- Carries the push of a central drive to both sides of a child's calf frame.
- Datum: the plane of its two open ends, midway between them; x runs towards the drive.
- Each end enters a socket of 16.1 mm bore, 27 mm deep. The sockets are parallel, 236 mm apart. A 3 mm pin crosses each at x = 15, in the plane of the two legs.
- The drive's pivot is at x = 223, on the centreline. Two 3 mm lugs, saddled for a 16 mm round, reach it from x = 204.
- A sensor lead of 3.5 mm must run hidden from an M8 socket, below and 25 mm to the far side of the middle, to the far leg. It leaves downward at x = 39. The socket screws into a boss 13 mm square, welded under the tube, and its 8 mm tail ends 6 mm below the tube's axis.
- Load: 680 N at the pivot, up to 34° off x, in the upright plane.
- Handled, wiped with disinfectant.
- 200 a year.

A single bent tube joins both sockets and hides the lead, so no bracket or cable cover is needed. The sockets ask for a 16 mm outside; a 1.5 mm wall leaves a 13 mm bore for the lead. Stainless 304 takes the welded lugs and needs no coating inside the sockets.

The run is two legs of 149 mm, two 90° bends of 55 mm radius, and a straight of 126 mm. That puts the cross tube's axis at x = 204. The generous bends let the lead be pulled through.

With the cross tube taken as simply supported, 680 N × 236 mm / 4 = 40 N m. Over 0.227 cm³ that is 177 MPa, below annealed 304's yield of about 205; the rigid legs relieve it.

The 8.5 mm socket hole and the 6 mm exit are drilled from below. At the exit, a leg's side load of 190 N × 184 mm = 35 N m makes about 230 MPa, which is 12% over the yield of annealed tube. The lead has to leave at x = 39, so the tube is ordered cold-worked, with a certified yield of at least 300 MPa; 230 MPa is 23% below that. It's bent cold and not annealed afterwards, which would undo this. Welding softens only the cross tube, where 177 MPa is still below 205.

CAD program (build123d, mm):

```python
"""U tube. From the near socket round to the far one; the sensor lead runs inside it.

The origin is the middle of the near leg's open end, 118 to the near side of the brief's datum; y runs to the far leg and z up.
Cold-worked 304 with a certified yield of at least 300 MPa, for the leg's load at the lead's exit; not annealed after bending.
"""

import math
from build123d import *

def polar(length, angle):
    return Vector(length * math.cos(math.radians(angle)), length * math.sin(math.radians(angle)))


PIN_D = 3
TUBE_LEAD_IN = 0.5
BAR_Y = 118  # from the middle to each leg's axis
TUBE_D = 16
TUBE_WALL = 1.5
BRANCH_SEAT = 35
BRANCH_PIN = 50
U_LENGTH = 239
U_BEND = 55
U_CABLE_D = 6
U_CABLE_IN = 25
U_CABLE_OUT = 74
CORD_SOCKET_D = 8
LOW = (Align.CENTER, Align.CENTER, Align.MIN)
CUT = Mode.SUBTRACT


def rod(d, start, end, mode=Mode.ADD):
    """A cylinder from point to point, in the part that is being built."""
    way = Vector(end) - Vector(start)
    with Locations(Plane(start, z_dir=way)):
        Cylinder(d / 2, way.length, align=LOW, mode=mode)


def bore(d, start, end):
    rod(d, start, end, CUT)


def trace(run, aside=0):
    """The edges of a run of straights and (radius, angle) bends that starts at the origin along x, or of a line beside it."""
    at, way, edges = Vector(0, 0), 0, []
    for step in run:
        if isinstance(step, tuple):
            radius, turn = math.copysign(step[0], step[1]), step[1]
            centre = at + polar(radius, way + 90)
            edges.append(Edge.make_three_point_arc(*(centre + polar(radius - aside, way - 90 + turn * k) for k in (0, 0.5, 1))))
            way += turn
            at = centre + polar(radius, way - 90)
        else:
            start = at + polar(aside, way + 90)
            edges.append(Edge.make_line(start, start + polar(step, way)))
            at += polar(step, way)
    return edges


def bent(run, d, wall=0):
    """Tube or rod bent along a run."""
    with BuildPart(mode=Mode.PRIVATE) as part:
        with BuildSketch(Plane.YZ):
            Circle(d / 2)
            if wall:
                Circle(d / 2 - wall, mode=CUT)
        sweep(path=Wire(trace(run)))
    return part.part


U_LEG = U_LENGTH - BRANCH_SEAT - U_BEND
U_RUN = [U_LEG, (U_BEND, 90), 2 * (BAR_Y - U_BEND), (U_BEND, 90), U_LEG]
U_CABLE_HOLES = [Vector(U_LENGTH - BRANCH_SEAT, BAR_Y + U_CABLE_IN, 0), Vector(U_CABLE_OUT - BRANCH_SEAT, 2 * BAR_Y, 0)]
U_CABLE_BORES = (CORD_SOCKET_D + 0.5, U_CABLE_D)  # the socket's tail reaches through the wall, and keeps its leads off the edge

with BuildPart() as tube:
    add(bent(U_RUN, TUBE_D, TUBE_WALL))
    chamfer([edge for face in tube.faces().filter_by(GeomType.PLANE) for edge in face.outer_wire().edges()], TUBE_LEAD_IN)
    bore(PIN_D, (BRANCH_PIN - BRANCH_SEAT, -TUBE_D, 0), (BRANCH_PIN - BRANCH_SEAT, 2 * BAR_Y + TUBE_D, 0))
    for d, hole in zip(U_CABLE_BORES, U_CABLE_HOLES):
        bore(d, hole, hole - Vector(0, 0, TUBE_D))

result = tube.part
```
